This cover closes one side of a hoist, over its gears and control board. It is seen from the shop floor. Points are (u,v) in mm; heights are from the side plate's face.

- Outer edge, with corner radii: (-45,0,28) (-45,349,20) (-140,384,40) (-208,384,30) (-235,360,20) (-375,360,16) (-375,140,14) (-250,140,20) (-250,27,25) (-223,0,25).
- A foam seal on the plate, 4 mm thick, is to be pressed to 2.7 mm.
- M4 standoffs: 40 mm high at (-80,320) (-80,36) (-204,44); 30 mm high at (-350,330) (-360,154).
- Contents reach 28 mm.
- A black panel, 92 × 182 × 1.5 mm, is glued in from behind at (-278,254) and shows through an opening.
- Depth at most 50 mm.
- 150 a year, with little money for tools.

A shallow shell of this size would need a costly injection mould. Vacuum-forming ABS over a raised tool is far cheaper at 150 a year, and the router then trims rim, window and holes.

The wall is 3 mm. The main face lies at 33 mm, so it rests on the 30 mm standoffs and clears the contents by 2 mm, which leaves 0.5 mm behind the black panel. A raised field at 43 mm rests on the three 40 mm standoffs. It also stiffens the large flat face.

Forming needs draft and soft edges: the sides lean 4°, the raised field's flanks 20°, and the outer edges have a 7 mm radius. The rim is trimmed at 2.7 mm, so the standoffs set the seal's squeeze and not the screws' torque.

The window is 82 × 172 mm, which leaves the black panel a 5 mm lap for glue. The screw holes are 5 mm, with play for M4.

The model, in CadQuery:

```python
"""Near cover."""

import math
import cadquery as cq

HOIST_REAR, HOIST_STEP, HOIST_WAIST, HOIST_ROOF, HOIST_TOP = -375, -250, 140, 360, 384
HOIST_BACKS = [(-140, HOIST_TOP, 40), (-208, HOIST_TOP, 30), (-235, HOIST_ROOF, 20), (HOIST_REAR, HOIST_ROOF, 16),
               (HOIST_REAR, HOIST_WAIST, 14), (HOIST_STEP, HOIST_WAIST, 20), (HOIST_STEP, 27, 25), (-223, 0, 25)]
COVER_FRONT, COVER_BROW = -45, 349
COVER_OUTLINE = [(COVER_FRONT, 0, 28), (COVER_FRONT, COVER_BROW, 20), *HOIST_BACKS]
COVER_PANEL = [(-59, 14, 16), (-59, 339, 14), (-143, 370, 26), (-195, 370, 16), (-224, 344, 14), (-224, 22, 14), (-214, 14, 14)]
COVER_LOW, COVER_HIGH, COVER_WALL, COVER_DRAFT, PANEL_DRAFT, COVER_EDGE = 33, 43, 3, 4, 20, 7
COVER_GAP = 2.7
WINDOW_AT = (-278, 254)
WINDOW_W = 82
WINDOW_H = 172
WINDOW_R = 8
HIGH_POSTS, LOW_POSTS = [(-80, 320), (-80, 36), (-204, 44)], [(-350, 330), (-360, 154)]  # the covers' screws


def polar(r, angle, centre=(0, 0)):
    return centre[0] + r * math.cos(math.radians(angle)), centre[1] + r * math.sin(math.radians(angle))


def outline(points):
    """A sketch through corners (x, y); the third number rounds the corner."""
    corners = [p[:2] for p in points]
    sketch = cq.Sketch().polygon([*corners, corners[0]])
    for x, y, size in points:
        sketch = sketch.reset().vertices(cq.selectors.NearestToPointSelector((x, y, 0))).fillet(size)
    return sketch.reset()


def turn_at(a, b, c):
    """Degrees by which the way from a over b to c turns left."""
    u, v = cq.Vector(b[0] - a[0], b[1] - a[1]), cq.Vector(c[0] - b[0], c[1] - b[1])
    return math.degrees(math.atan2(u.cross(v).z, u.dot(v)))


def inset(points, by):
    """The corners moved to the left of their way, with their radii."""
    out = []
    for k, p in enumerate(points):
        before, after = points[k - 1], points[(k + 1) % len(points)]
        turn = turn_at(before, p, after)
        way = math.degrees(math.atan2(p[1] - before[1], p[0] - before[0]))
        x, y = polar(by / math.cos(math.radians(turn / 2)), way + turn / 2 + 90, p)
        out.append((x, y, p[2] - math.copysign(1, turn) * by))
    return out


def cover_body(wall):
    """The yellow cover as a solid from the side plate's face at z = 0, less a wall all round; its rim is trimmed later."""
    slant = math.radians(PANEL_DRAFT)
    body = (
        cq.Workplane("XY")
        .placeSketch(outline(inset(COVER_OUTLINE, wall)))
        .extrude(COVER_LOW - wall, taper=COVER_DRAFT)
        .faces(">Z").edges().fillet(COVER_EDGE - wall)
    )
    panel = (
        cq.Workplane("XY", origin=(0, 0, COVER_LOW - wall))
        .placeSketch(outline(inset(COVER_PANEL, wall / math.cos(slant) - wall * math.tan(slant))))
        .extrude(COVER_HIGH - COVER_LOW, taper=PANEL_DRAFT)
    )
    return body.union(panel).faces(">Z").edges().fillet(COVER_EDGE - wall)


window = (
    cq.Workplane("XY")
    .box(WINDOW_W, WINDOW_H, COVER_WALL, centered=(True, True, False))
    .edges("|Z").fillet(WINDOW_R)
    .translate((*WINDOW_AT, COVER_LOW - COVER_WALL))
)
high_holes = (
    cq.Workplane("XY", origin=(0, 0, COVER_HIGH))
    .pushPoints(HIGH_POSTS).circle(5 / 2).extrude(-COVER_WALL)
)
low_holes = (
    cq.Workplane("XY", origin=(0, 0, COVER_LOW))
    .pushPoints(LOW_POSTS).circle(5 / 2).extrude(-COVER_WALL)
)
gap = cq.Workplane("XY").box(1000, 1000, COVER_GAP, centered=(True, True, False))

cover = (
    cover_body(0)
    .cut(cover_body(COVER_WALL))
    .cut(window)
    .cut(high_holes)
    .cut(low_holes)
    .cut(gap)
)

result = cover
```
